- What it does: the top face of a lifting beam that enters a Euro pallet's tunnel, 1,200 mm long, 227.5 wide and 100 high, and lifts the pallet.
- Under it: two steel rails, each 10 mm wide and 1,090 long, centred 50 mm each side of the beam's axis. Their upper edges have M5 threads at ±100, ±300 and ±500 from mid-length, and lie 87 mm above the deck.
- A rubber bellows hangs beneath, 160 mm wide and 1,218 long, with its ends tapered in plan and its corners left sharp. The top should shield it.
- Load: pallet boards 145 mm wide lie across the beam; one may press with 3.2 kN. Nothing may catch the wood.
- The robot may arrive slightly to one side.
- The whole beam may be 95 mm high at most.
- Indoor use, with rubbing at every lift. 400 pieces a year.

A flat plate is enough, since the rails beneath carry all but the last 66 mm at each end. Between them the plate bridges 90 mm. One board's 3.2 kN, spread over 145 x 164 mm, is 0.135 MPa. At 5 mm thick the plate then bends at 0.135 x 90² / 8 x 6 / 5² = 33 MPa between the rails. Past their ends, where a pallet's end board can press, it bends at about 0.135 x 66² / 2 x 6 / 5² = 71 MPa, so plain S235 will do. It also brings the beam to 92 mm.

The plate is 1,222 x 164 mm. Its straight edges stand 2 mm outside the bellows, so wood touches steel there before rubber. Each end is cut back by 52.6 mm at 45 degrees, down to 58.8 mm wide, and the corners are rounded to 12 mm. A beam that arrives off line slides along the runner and doesn't butt against it. The rounding takes 1 mm off each corner, which leaves the steel 1.2 mm outside the bellows' sharp corners. A plate 1 mm smaller all round would leave only 0.1 mm there, too little to shield them.

Twelve countersunk M5 screws into the rails lie flush. The plate is laser-cut and powder coated. The coating will wear where pallets rub, and the plate can be unscrewed and replaced.

CAD program (build123d, mm):

```python
"""Beam top. z = 0 is its underside, 87 mm above the deck."""

import math
from build123d import *

SIDES = (-1, 1)  # left, right
CLEARANCE = {3: 3.4, 4: 4.5, 5: 5.5, 6: 6.6, 8: 9, 10: 11}
BEAM_L = 1220
BEAM_W = 162
BEAM_TAPER = 52
TOP_T = 5
RAIL_Y = 45
RAIL_T = 10
TOP_SCREWS = [(x, s * (RAIL_Y + RAIL_T / 2)) for x in (-500, -300, -100, 100, 300, 500) for s in SIDES]


def countersinks(thread, spots, z):
    """For ISO 10642 heads."""
    with Locations(*[(x, y, z) for x, y in spots]):
        CounterSinkHole(CLEARANCE[thread] / 2, 1.12 * thread, counter_sink_angle=90)


def outline(points, mode=Mode.ADD):
    turning = sum(a[0] * b[1] - b[0] * a[1] for a, b in zip(points, [*points[1:], points[0]]))
    Polygon(*(points if turning > 0 else points[::-1]), align=None, mode=mode)


def beam_outline(inset):
    x, y, cut = BEAM_L / 2 - inset, BEAM_W / 2 - inset, BEAM_TAPER - inset * (2 - math.sqrt(2))
    return [(x, y - cut), (x - cut, y), (cut - x, y), (-x, y - cut), (-x, cut - y), (cut - x, -y), (x - cut, -y), (x, cut - y)]


with BuildPart() as p:
    with BuildSketch() as s:
        outline(beam_outline(-1))  # 1 mm larger all round, so that the rounded corners still shield the bellows
        fillet(s.vertices(), 12)
    extrude(amount=TOP_T)
    countersinks(5, TOP_SCREWS, TOP_T)

result = p.part
```
